- The part hangs under a robot's turning frame and pushes a sliding stop on the fixed base, near both ends of a full turn.
- Datum: the frame's flat underside (z = 0, down negative) and the turning axis. The part sits on one radius.
- The underside is a ring from about 295 to 345 mm radius. At 318 mm radius it can take M16 threads 24 mm deep and 16 mm dowels 19 mm deep.
- The slider runs square to that radius. Its striking faces span z = -40 to -96, and its force acts at z = -68.
- The slider's trough spans radii 282 to 391 mm; its floor is at z = -96. At the trough's ends and outer side the base rises to z = -48, but only beyond 345 mm radius; elsewhere under the part's path it reaches z = -86. The slider's guide rod runs along the trough, its near side 358 mm from the turning axis.
- Load: 90 kN along the slider's path, either way, in a rare overrun. It must survive.
- Dusty hall; 300 a year.

A single 90 kN blow from either side decides everything here. The dog is sand-cast in steel, which gives the curved foot and the stem in one tough piece, and only the seats and holes are machined.

The stem starts 54 mm wide along the radius and 46 mm thick along the blow, and tapers with the draft. It ends at z = -79, 17 mm above the trough's floor and 7 mm above the rest of the base on its path. Its outer corners swing at 342 mm radius, 3 mm inside the trough's ends. Where it leaves the foot it is 52 × 44 mm and bends under 90 kN × 35 mm, about 190 MPa. A tapered block spreads that into the foot.

The foot is 26 mm thick and follows the ring, so it passes 14 mm above the slider. Two M16 screws hold it up; their heads pass the slider at 5 mm. They also keep the blow from tipping the dog: 90 kN × 68 mm is 6.1 kN m, and over the 190 mm from one screw to the foot's far end that pulls about 32 kN, which an M16 stands. Two 16 mm dowels further out take the blow in shear, 45 kN each or 224 MPa, which hardened pins stand. Both must bear at once, so their holes are reamed through dog and frame together and the two stay a pair.

The model, in FreeCAD:

```python
"""Stop dog."""

import math
import FreeCAD as App
import Part
from FreeCAD import Vector

CLEAR = {3: 3.4, 4: 4.5, 5: 5.5, 6: 6.6, 8: 9, 10: 11, 12: 13.5, 16: 17.5, 20: 22}
HEAD = {3: 5.5, 4: 7, 5: 8.5, 6: 10, 8: 13, 10: 16, 12: 18, 16: 24, 20: 30}


def polar(radius, angle, about=(0, 0)):
    return about[0] + radius * math.cos(math.radians(angle)), about[1] + radius * math.sin(math.radians(angle))


STOCK, DRAFT = 3, 1.5  # of all castings
TIGHT = 0.02
DOG_RADIUS, DOG_FOOT, DOG_GRIP, DOG_STEM, DOG_LENGTH = 318, 26, 19, (54, 46), 79
DOG_SCREWS, DOG_DOWELS = ([polar(DOG_RADIUS, 180 + s * spread) for s in (-1, 1)] for spread in (12.5, 18.5))


def belt(circles, z, grow=0.0):
    """The wire of a belt that runs round circles, at height z."""
    wheels = [(Vector(x, y, z), r + grow) for x, y, r in circles]
    leaves = [math.degrees(math.atan2((b - a).y, (b - a).x) - math.acos((ra - rb) / (b - a).Length)) for (a, ra), (b, rb) in zip(wheels, wheels[1:] + wheels[:1])]
    path = []
    for k, (centre, r) in enumerate(wheels):
        wrap = (leaves[k] - leaves[k - 1]) % math.copysign(360, r)
        path.append([centre + Vector(*polar(r, leaves[k - 1] + wrap * f), 0) for f in (0, 0.5, 1)])
    edges = []
    for corner, following in zip(path, path[1:] + path[:1]):
        edges.append(Part.Arc(*corner).toShape())
        edges.append(Part.LineSegment(corner[-1], following[0]).toShape())
    return Part.Wire(edges)


def oblong(width, height, radius, at=(0, 0)):
    """The belt of a rectangle with round corners."""
    return [(at[0] + sx * (width / 2 - radius), at[1] + sy * (height / 2 - radius), radius) for sx, sy in ((1, -1), (1, 1), (-1, 1), (-1, -1))]


def slab(circles, start, end, edge):
    """A cast plate that narrows by the draft from start to end, where its edge is rounded."""
    shrink = abs(end - start) * math.tan(math.radians(DRAFT))
    plate = Part.makeLoft([belt(circles, start), belt(circles, end, -shrink)], True, True)
    rim = [e for e in plate.Edges if all(abs(v.Z - end) < 1e-4 for v in e.Vertexes)]
    return plate.makeFillet(edge, rim)


def bore(spot, d, start, end):
    return Part.makeCylinder(d / 2, end - start, Vector(*spot, start))


def dog_casting():
    foot = [(*DOG_DOWELS[0], 25), (0, 0, DOG_RADIUS + 24), (*DOG_DOWELS[1], 25), (0, 0, 30 - DOG_RADIUS)]
    dog = slab(foot, STOCK, -DOG_FOOT, 3)
    riser = Part.makeLoft([belt(oblong(width, length, 14, (4 - DOG_RADIUS, 0)), z) for z, width, length in ((1 - DOG_FOOT, 42, 124), (-33, 40, 76))], True, True)
    dog = dog.fuse(riser).removeSplitter()
    stem = slab(oblong(*DOG_STEM, 6, (2 - DOG_RADIUS, 0)), STOCK, -DOG_LENGTH, 3)
    return dog.fuse(stem).removeSplitter()


# The machined top face
dog = dog_casting().cut(bore((10 - DOG_RADIUS, 0), 270, 0, 4))

# Screw holes with counterbores from below, 3 larger than the heads
for spot in DOG_SCREWS:
    dog = dog.cut(bore(spot, HEAD[16] + 3, -DOG_GRIP - 12, -DOG_GRIP))
    dog = dog.cut(bore(spot, CLEAR[16], -DOG_FOOT - 1, 1))

# Reamed dowel holes
for spot in DOG_DOWELS:
    dog = dog.cut(bore(spot, 16 - TIGHT, -DOG_FOOT - 1, 1))

result = dog.removeSplitter()
Part.show(result)
```
